A wafer dryer's plastic door ring needs a leaf that joins it to two hinge pins. x from the hinge axis toward the door, z forward, v along the axis from its middle.
- Ring: flat edge at x 11, from z −10 to 9. Four M5 screws go into it at v ±16 and ±48, z 0.
- Pins: 6 mm, in flanged plastic bushes 8 × 12 with 1 mm flanges. The hinge blocks' faces are at v ±72.6.
- Front plate: at z −13. A door stop's face stands at x −13.
- The door opens 125°. There a pad meets the ring's front face, 11 to 15 from the axis.
- Load: 100 N on the door's edge, 321 from the axis, then gives 100 × (321 − 13) / 13 = 2.4 kN, shared by both pins.
- Cleaned with water and alcohol.
- 300 a year.

The hinge axis lies 11 mm outside the ring, so the bushes can't sit in the ring itself. A bar of 304, 142 long and 19 × 20 in section, holds them in steel and spreads the load over four screws. It is milled, since bevels, counterbores and reamed seats lie on several sides.

- **Length 142:** with two 1 mm flanges it leaves 1.2 mm of play between the blocks.
- **Bush seats, 8 × 13:** at least 4 mm of steel surrounds them. Each bush carries 1,200 / (6 × 12) = 17 MPa.
- **Outer corners cut by 3 mm:** left square, the front one would swing at √(8² + 11²) = 13.6 mm and strike the stop at 13. Cut, it swings at 12.1.
- **Counterbores, 9 × 5.5:** they sink the 5 mm screw heads, which would otherwise reach the stop too.
- **Front bevel, 7 × 5, beside the ring:** it leaves the pad free to land on the ring's face.

CAD program (build123d, mm):

```python
"""Hinge leaf."""

from build123d import *

CLEAR = {3: 3.4, 4: 4.5, 5: 5.5, 6: 6.6, 8: 9, 12: 12.5, 16: 16.5, 20: 20.5, 25: 25.5, 30: 30.5}
UP = (0, 0, 1)
RIGHT = (1, 0, 0)
SIDES = (-1, 1)
RING_FLAT = 155
HINGE_X = -166
LEAF_L = 142
LEAF_OUT = 8
LEAF_FRONT = 11
LEAF_BACK = 9
LEAF_SCREW_V = (-48, -16, 16, 48)
LEAF_SINK = (9, 5.5)
HINGE_PIN_IN = 12
LEAF_HEEL = 3
LEAF_BEVEL = (7, 5)
HINGE_BUSH_D = 8


def at(point, way=UP, x_way=None):
    """The place at point whose z points along way."""
    return Plane(origin=point, x_dir=x_way, z_dir=way).location


def outline(corners, plane=Plane.XY):
    """A sketch through corners (u, v) or (u, v, radius)."""
    with BuildSketch(plane) as sketch:
        Polygon(*[c[:2] for c in corners], align=None)
        for u, v, radius in [c for c in corners if len(c) == 3]:
            fillet(sketch.vertices().sort_by_distance((u, v, 0))[0], radius)
    return sketch.sketch


def prism(corners, axis, start, end, mode=Mode.ADD):
    """An outline extruded along X (u, v = y, z), Y (x, z) or Z (x, y)."""
    plane = {"X": Plane.YZ.offset(start), "Y": Plane.XZ.offset(-end), "Z": Plane.XY.offset(start)}[axis]
    extrude(outline(corners, plane), end - start, dir=plane.z_dir, mode=mode)


def boss(diameter, length, starts=((0, 0, 0),), way=UP, mode=Mode.ADD):
    with Locations(*[at(p, way) for p in starts]):
        Cylinder(diameter / 2, length, align=(Align.CENTER, Align.CENTER, Align.MIN), mode=mode)


def drill(diameter, depth, starts=((0, 0, 0),), way=UP):
    boss(diameter, depth, starts, way, Mode.SUBTRACT)


def span(size):
    return -size / 2, size / 2


inner = -RING_FLAT - HINGE_X
with BuildPart() as leaf:
    prism([(-LEAF_OUT, LEAF_HEEL - LEAF_BACK), (LEAF_HEEL - LEAF_OUT, -LEAF_BACK), (inner, -LEAF_BACK), (inner, LEAF_FRONT - LEAF_BEVEL[1]), (inner - LEAF_BEVEL[0], LEAF_FRONT),
           (LEAF_HEEL - LEAF_OUT, LEAF_FRONT), (-LEAF_OUT, LEAF_FRONT - LEAF_HEEL)], "Y", *span(LEAF_L))
    drill(CLEAR[5], LEAF_OUT + inner, [(-LEAF_OUT, v, 0) for v in LEAF_SCREW_V], RIGHT)
    drill(*LEAF_SINK, [(-LEAF_OUT, v, 0) for v in LEAF_SCREW_V], RIGHT)
    for s in SIDES:
        drill(HINGE_BUSH_D, HINGE_PIN_IN + 1, [(0, s * LEAF_L / 2, 0)], (0, -s, 0))

result = leaf.part
```
